This part is the round rim of an open wall clock and carries its cross rods, its backing plate and a hanging numeral. Rods and plate, all of mild steel, are joined to it on an inner radius of 145 mm; measured from its centre, the highest joints are 9 mm up on the right and 32 to 39 mm up on the left. At the lowest point a hook with 7 mm of room inside hangs over it and must rock freely, carrying about 30 g. The rim must fit a wall space 340 mm wide and take a 20 N push toward the wall at its top without a lasting bend. It is used in dry rooms, and 4,000 are needed a year.

The top of the rim is the hard case. On the right nothing braces it above the joint 9 mm over the centre, so a 20 N push puts about 10 N on that side at a lever of about 138 mm, or 1,380 N·mm.

Round wire of 5 mm takes this at 1,380 / 12.3 mm³ = 112 MPa. Wire of 3.5 mm would see 1,380 / 4.21 = 328 MPa, above the 235 MPa at which S235 mild steel yields. The 5 mm wire also leaves 2 mm of play in the hook, and its round section lets the hook rock.

With the inner radius given, the hoop is 300 mm outside. It is rolled to one radius, 29 times the wire's thickness, and its ends are butt welded and dressed. That weld goes at 9 o'clock, away from the hook. Mild steel suits the rolling and all the later welds. Powder coat follows once the frame is welded.

CAD program (CadQuery, mm):

```python
"""Ring."""

import cadquery as cq

RING_OD = 300
RING_WIRE = 5
RING_R = (RING_OD - RING_WIRE) / 2

result = (
    cq.Workplane("XZ")
    .center(RING_R, 0)
    .circle(RING_WIRE / 2)
    .revolve(360, (-RING_R, 0, 0), (-RING_R, 1, 0))
)
```
